- Gives a sheet-metal tank a strong thread for screwed-in fittings: level sender, breather, sight glass or drain plug.
- Tank wall: 3 mm mild steel with a 28 mm hole, reached from outside only.
- Fittings: M20 x 1.5, with a thread 14 mm long. Each seals on a flat ring of 25 mm diameter under its head.
- The level sender has a probe 16 mm in diameter, which must pass through.
- Contents: diesel or hydraulic oil. The joint must stay tight after many drainings.
- Some hang under the tank and reach into a 60 mm hole in the floor.
- Five per machine, 300 a year.

A 3 mm wall holds only two turns of an M20 x 1.5 thread, so the thread needs a body of its own. I turn one from S235, which welds to the tank without trouble.

The boss stands 14 mm above the wall and is tapped right through, spigot included. That gives 17 mm of thread, more than any fitting uses, and the sender's 16 mm probe passes through it.

The outer end is a flat face of 30 mm diameter, so the 25 mm sealing ring rests fully on metal. It lies only 14 mm from the wall, and MAG spatter flies farther than that, so an old drain plug stays screwed in during welding and shields the sealing face and the thread. A spigot 27.6 mm in diameter centres the boss in its hole. The 34 mm collar at the foot covers the hole's edge, takes the weld from outside, and passes the 60 mm opening in the floor.

CAD program (build123d, mm):

```python
"""Sender boss."""

import math
from build123d import *

TANK_T = 3
SENDER_BOSS = 30
BOSS_HEIGHT = 14
BEAD = (0.5, 5)


def turned(points, fillets=()):
    """The half section through (radius, z) points, for a revolve about z; fillets are (index, radius)."""
    with BuildSketch(Plane.XZ) as section:
        Polygon(*points, align=None)
        for k, radius in fillets:
            fillet(section.vertices().sort_by_distance((*points[k], 0))[0], radius)
    return section.sketch


def beaded(nose, root, end):
    """The outside of a hose nose that ends in a bead, as (radius, z) from its root."""
    (rise, width), way = BEAD, math.copysign(1, end - root)
    return [(nose / 2, root), (nose / 2, end - way * width), (nose / 2 + rise, end - way * width), (nose / 2 + rise, end - way * 2), (nose / 2 - rise, end)]


d = SENDER_BOSS
length = BOSS_HEIGHT
bore = 20
nose = None

r = d / 2
outside = beaded(nose, 8, length) if nose else [(r, 8), (r, length)]
with BuildPart() as piece:
    revolve(turned([(bore / 2, -TANK_T), (r - 1.2, -TANK_T), (r - 1.2, 0), (r + 2, 0), (r + 2, 8), *outside, (bore / 2, length)]))

result = piece.part
```
